The rear of a robot joint holds its drive board and wiring, and needs a lid that the owner can take off for repairs. Measure from the housing's rear rim, positive outward.

1. The housing is Ø55. Inside the rim is a Ø52.7 bore down to a shoulder at -2.7 mm, which runs in to Ø40.
2. The shoulder has four M2.5 threads, 6.2 mm deep, 22.5 mm from the axis at 30°, 150°, 210° and 330°.
3. A wiring bracket of Ø37.5 has its top at -2.5. Screw heads on it reach -0.5, and wire loops reach +4.8 within the same circle.
4. Keep out dust and splashes to IP54, also along the fasteners.
5. Live wires may touch the inside.
6. People lean on it and knock it; it carries no working load.
7. Quantity: 400 a year.

Loose wires can touch the lid, so I make it of an insulator: black acetal, turned from rod. At 400 a year it needs no mould.

The cap stands 8 mm above the rim. Its Ø38 bore passes round the Ø37.5 bracket, and its roof is 1.6 mm thick. The roof's underside lies at +6.4 mm, 1.6 above the wire loops.

A Ø52.6 spigot centres it. Above the spigot, a groove 1.4 mm wide on Ø51 takes a 1 mm O-ring. The gap to the housing is (52.7 - 51) / 2 = 0.85 mm, so the ring is squeezed by 0.15.

The four screws lie inside that O-ring, so water could pass it down their holes. Each hole therefore has a Ø4.8 seat, 0.8 mm deep, in the underside for an O-ring of its own. The material round the screws is solid from shoulder to top, so tightening them doesn't bend the roof. A 2.5 mm bevel takes off the outer edge.

The part in CadQuery (millimetres):

```python
"""Large cap. z points outward, from where the joint's axis crosses that of the stub on the housing's side; the housing's rear rim lies at z = 38."""

import math
import cadquery as cq

EDGE = 0.3  # lead-in and edge break
CLEAR = {2: 2.2, 2.5: 2.7, 3: 3.2}
CAP_H, CAP_BEVEL, CAP_ROOF, CAP_BORE = 8, 2.5, 1.6, 38
CAP_SPIGOT = 2.7
CAP_SCREW_R, CAP_SCREW_ANGLES = 22.5, (30, 150, 210, 330)
CORD, CORD_GROOVE = 1, 1.4  # the cap's O-ring
SQUEEZED = 0.8  # share of its thickness that a static seal keeps
SCREW_SEAL_SEAT = 4.8  # for an O-ring round each cap screw

d, back = 55, 46
r = d / 2
seal_bore = d - 2.3  # squeezes the cap's greased O-ring by 0.15
rear = back - CAP_H
spigot, root, seat = seal_bore / 2 - 0.05, r - 2, rear - CAP_SPIGOT


def polar(r, angle):
    return r * math.cos(math.radians(angle)), r * math.sin(math.radians(angle))


bevel, rim_break, edge = CAP_BEVEL, 0.2, EDGE
cap_section = [
    (0, back),
    (r - bevel, back), (r, back - bevel),
    (r, rear + rim_break), (r - rim_break, rear),
    (root, rear), (root, rear - CORD_GROOVE), (spigot, rear - CORD_GROOVE),
    (spigot, seat + edge), (spigot - edge, seat),
    (CAP_BORE / 2 + edge, seat), (CAP_BORE / 2, seat + edge),
    (CAP_BORE / 2, back - CAP_ROOF), (0, back - CAP_ROOF),
]

cap = (
    cq.Workplane("XZ")
    .polyline(cap_section)
    .close()
    .revolve(360, (0, 0), (0, 1))
    .faces("<Z")
    .workplane(origin=(0, 0, 0))
    .pushPoints([polar(CAP_SCREW_R, angle) for angle in CAP_SCREW_ANGLES])
    .cboreHole(CLEAR[2.5], SCREW_SEAL_SEAT, SQUEEZED * CORD)
)

result = cap
```
